Between a welding robot's wrist and its torch we need an adapter. The wrist ends in a flange 60 mm across with a 40 mm bore. It stands 7.8 mm proud of a housing 100 mm across, which mustn't be touched. It has six M4 threads, 11 mm deep, on a 50 mm circle, the first at 0°, and a 4 mm pin at 30° on the same circle, standing out 10 mm and relieved along the radius.

The torch's collision mount has a flat foot 94 mm across and four M5 screws on an 80 mm circle, at 45°. A cable with a 24 mm end fitting and a thin lead pass through the middle. To set the axis at zero, a 4 mm pin must pass into the housing, 42 mm from the centre at 90°. Peak twist is 40 N m; the tool weighs up to 12 kg. Every gram counts out there. 200 a year.

Everything here is round, so it is turned, from 6061-T6 for low weight, and anodised.

A recess 60 mm across and 4 mm deep slips over the wrist's flange and centres the adapter. The torch's foot is flat, so only its four screws place it, within the play of their holes; the wire's tip must be measured anew each time the torch has been off. The adapter leaves 3.8 mm to the housing. The disc is 96 mm across, just over the mount's foot, and 12 mm thick above the flange. The bore is 38 mm, so the 24 mm fitting and the lead pass.

The mount's foot covers the six M4 screws, so their heads sink into counterbores 5 mm deep. That leaves 7 mm under each head, and an M4 x 16 gets 9 mm of thread. At 3 kN each, the screws hold 6 × 3,000 × 0.15 × 0.025 = 67 N m by friction, against 40.

The pin only sets the angle, in a reamed 4 mm hole. Four M5 threads run through the full 16 mm of the rim. A second reamed 4 mm hole takes the zero pin. The mount's foot reaches 47 mm from the centre and covers this hole, so the torch must come off before the axis is set.

The part in CadQuery (millimetres):

```python
"""Torch adapter."""

import math
import cadquery as cq

CLEAR = {3: 3.4, 4: 4.5, 5: 5.5, 6: 6.6, 8: 9, 10: 11, 12: 13.5, 16: 18}
SINK = {4: 8, 5: 10, 6: 11, 8: 15}  # counterbores
J6_ZERO = (0, 42)
TOOL_D = 60
TOOL_BORE = 40
TOOL_PCD = 50
ADAPTER_D, ADAPTER_T, ADAPTER_PCD = 96, 12, 80


def ring(pcd, count, start=0):
    return [(pcd / 2 * math.cos(a), pcd / 2 * math.sin(a)) for a in (math.radians(start + 360 * k / count) for k in range(count))]


TOOL_DOWEL = ring(TOOL_PCD, 1, 30)

# outside corners chamfered, the recess's inside corner left sharp
adapter = (
    cq.Workplane("XY")
    .circle(ADAPTER_D / 2)
    .circle(TOOL_BORE / 2 - 1)
    .extrude(ADAPTER_T)
    .union(cq.Workplane("XY").circle(ADAPTER_D / 2).circle(TOOL_D / 2).extrude(-4))
    .edges("%CIRCLE")
    .filter(lambda e: abs(e.Center().z) > 0.01 or e.radius() < TOOL_BORE / 2)
    .chamfer(0.5)
)

adapter = (
    adapter.faces(">Z")
    .workplane(origin=(0, 0, ADAPTER_T))
    .pushPoints(ring(TOOL_PCD, 6))
    .cboreHole(CLEAR[4], SINK[4], 5)
    .pushPoints(TOOL_DOWEL + [J6_ZERO])
    .hole(4)
    .pushPoints(ring(ADAPTER_PCD, 4, 45))
    .hole(5)
)

result = adapter
```
